Near the tool of a robot arm, customers plug in their gripper's wires and hoses, and press a button to free the brakes. Needed: the panel that holds these fittings, 1,500 a year.

Datum: panel centre, x along the long side.

- It lies on a plastic pad of 103 × 71 mm with M3 threads at (±44.5, ±28). The pad's window is 78 × 58 mm, and all fittings must pass through it.
- D-subs with 15 and 9 poles: screw spacing 33.3 and 25 mm; flanges 39.1 and 30.8 mm long, 12.5 mm wide.
- Air unions: two M12 (nut 14 mm), two M14 (nut 17 mm).
- One push button, M7.
- The sockets' metal shells and the panel must be earthed by an M4 point.
- A plug is pushed in with up to 60 N.
- Indoors, in view, handled daily.

The panel must be earthed and must not give under a plug, so it is steel: 2 mm DC01, laser-cut to 100 × 68 mm with 4 mm corners and painted, with the seats masked. A 4 mm hole at (10, -3) takes a flush earth stud.

Room in the window is the real problem. Turning both D-subs across the panel puts them side by side at x = -30 and -13, with 4.5 mm between flanges. The air unions sit along the two long edges, at y = ±19, at least 23 mm apart in each row, so that the nuts can turn. The button goes to (31, 8), in the corner that is left.

The cut-outs weaken the sheet most at x = -13, where 29 mm of its 68 mm remain. A 60 N push there gives 60 × 31.5 × 57.5 / 89 = 1,220 N mm, and over 29 × 2² / 6 that is 63 MPa. This takes the plate as held only at its ends, and it is well below yield.

CAD program (build123d, mm):

```python
"""User panel."""

import math
from build123d import *

def corners(w, h, x=0, y=0):
    return [(x + i * w / 2, y + j * h / 2) for i, j in ((1, 1), (-1, 1), (-1, -1), (1, -1))]


CLEAR = {3: 3.4, 4: 4.5, 5: 5.5, 10: 11}
SHEET = 2
PLATE_R = 4
CUTOUT_R = 1.5
PILOT_PLAY = 0.4
PANEL = (100, 68)
PANEL_T = SHEET
PANEL_SCREWS = corners(89, 56)
PANEL_AIR = {4: [(30, -19), (13, 19)], 6: [(6, -19), (-10, 19)]}
PANEL_DSUBS, BUTTON_AT = {9: (-13, -12), 15: (-30, 0)}, (31, 8)
PANEL_STUD = (10, -3)  # flush earth stud
BUTTON_D = 7
JACK_HOLE = 3.2
DSUB = {9: (16.9, 25), 15: (25.2, 33.3), 25: (39, 47)}  # IEC 60807-3: shell, screw spacing
AIR_THREAD = {4: (12, 14), 6: (14, 17)}  # thread, across flats


def disc(d, z0, z1, at=((0, 0),), mode=Mode.ADD, on=Plane.XY):
    with Locations(*(on.location * Pos(x, y, (z0 + z1) / 2) for x, y in at)):
        Cylinder(d / 2, abs(z1 - z0), mode=mode)


def bore(d, z0, z1, at=((0, 0),), on=Plane.XY):
    disc(d, z0, z1, at, Mode.SUBTRACT, on)


def slab(w, h, z0, z1, r=0, at=((0, 0),), mode=Mode.ADD, on=Plane.XY, taper=0):
    with BuildSketch(on.offset(z0)) as s:
        with Locations(*at):
            RectangleRounded(w, h, r) if r else Rectangle(w, h)
    extrude(s.sketch, abs(z1 - z0), dir=on.z_dir * math.copysign(1, z1 - z0), taper=taper, mode=mode)


def dsub_cutout(pins):
    return DSUB[pins][0] + 2.6, 11.4


def dsub_screws(pins, x=0, y=0):
    return [(x + side * DSUB[pins][1] / 2, y) for side in (1, -1)]


PANEL_JACKS = [(x, y + u) for pins, (x, y) in PANEL_DSUBS.items() for u, _ in dsub_screws(pins)]

with BuildPart() as p:
    slab(*PANEL, 0, PANEL_T, PLATE_R)
    bore(CLEAR[3], 0, PANEL_T, PANEL_SCREWS)
    for pins, at in PANEL_DSUBS.items():
        slab(*dsub_cutout(pins)[::-1], 0, PANEL_T, CUTOUT_R, [at], Mode.SUBTRACT)
    bore(JACK_HOLE, 0, PANEL_T, PANEL_JACKS)
    bore(4, 0, PANEL_T, [PANEL_STUD])
    for hose, at in PANEL_AIR.items():
        bore(AIR_THREAD[hose][0] + PILOT_PLAY, 0, PANEL_T, at)
    bore(BUTTON_D + PILOT_PLAY, 0, PANEL_T, [BUTTON_AT])

result = p.part
```
